A talking toy has a purr motor in the same plastic core as its microphone. This part holds the microphone and keeps the motor's 67 Hz shake and the shell's rattle away from it.

Datum is the inner face of the shell, at the centre of a 1.6 mm sound port. A round wall stands there, 3.2 mm high, with a bore of 7.5 mm at its mouth. The capsule is a can 6 mm across and 2.2 mm long. On its front is a dust cloth 4.4 mm across and 0.2 mm thick, and solder pads are on its back. Sound must reach the cloth from the port, and not from inside the core.

Assembly is by hand, without glue. Quantity: 50,000 a year.

Soft rubber between can and shell seals, and takes the edge off sharp rattle, so the boot is compression moulded in silicone.

It doesn't keep out the 67 Hz shake. The capsule weighs only 0.2 g, and a sleeve of soft silicone (shear modulus 0.4 MPa), 0.75 mm thick and 2.1 mm long, holds it with about 24 N/mm along its axis. That puts its resonance near 1.7 kHz, and only sound above about 2.5 kHz is weakened; the shake and the lower rattle pass whole. To isolate at 67 Hz the rubber would have to be over a thousand times softer, and couldn't grip the can. So the shake is stopped at its source: the designer of the toy's control is asked to switch the motor off whenever the toy is to listen, and to start listening only once the motor has run down, a wait to be timed on the first toys. That ends the shake and the rattle that it raises, but the toy can't hear while it purrs. The boot's shape stays the same for this; its work is to hold the can, seal it and dull sharp rattle.

It is 7.6 mm across for the 7.5 mm bore, and its pocket is 5.7 mm for the 6 mm can. Both fits are tight, so it holds by squeeze alone and sound can't leak round the side. About 0.75 mm of squeezed rubber is left between can and wall.

A floor 1.1 mm thick keeps the can off the shell. A 2 mm hole through it meets the 1.6 mm port with some room for misalignment. Round the hole, a recess 5 mm across and 0.4 mm deep keeps the rubber off the dust cloth.

The boot is 3.2 mm long like its wall, which leaves the solder pads free behind. A 0.3 mm chamfer leads it into the bore.

The part in CadQuery (millimetres):

```python
"""Microphone boot."""

import cadquery as cq

MIC_PORT = 1.6
BOOT_D = 7.6
BOOT_L = 3.2
BOOT_LIP = 1.1
ELECTRET_MIC_D = 6  # diameter of the can
ELECTRET_MIC_FELT = 4.4  # diameter of the dust cloth

boot = (
    cq.Workplane("XY")
    .circle(BOOT_D / 2)
    .extrude(-BOOT_L)
    .faces(">Z")
    .chamfer(0.3)
    .faces("<Z")
    .workplane()
    .hole(ELECTRET_MIC_D - 0.3, BOOT_L - BOOT_LIP)
    .faces("<Z")
    .workplane()
    .hole(ELECTRET_MIC_FELT + 0.6, BOOT_L - BOOT_LIP + 0.4)
    .faces("<Z")
    .workplane()
    .hole(MIC_PORT + 0.4)
)

result = boot
```
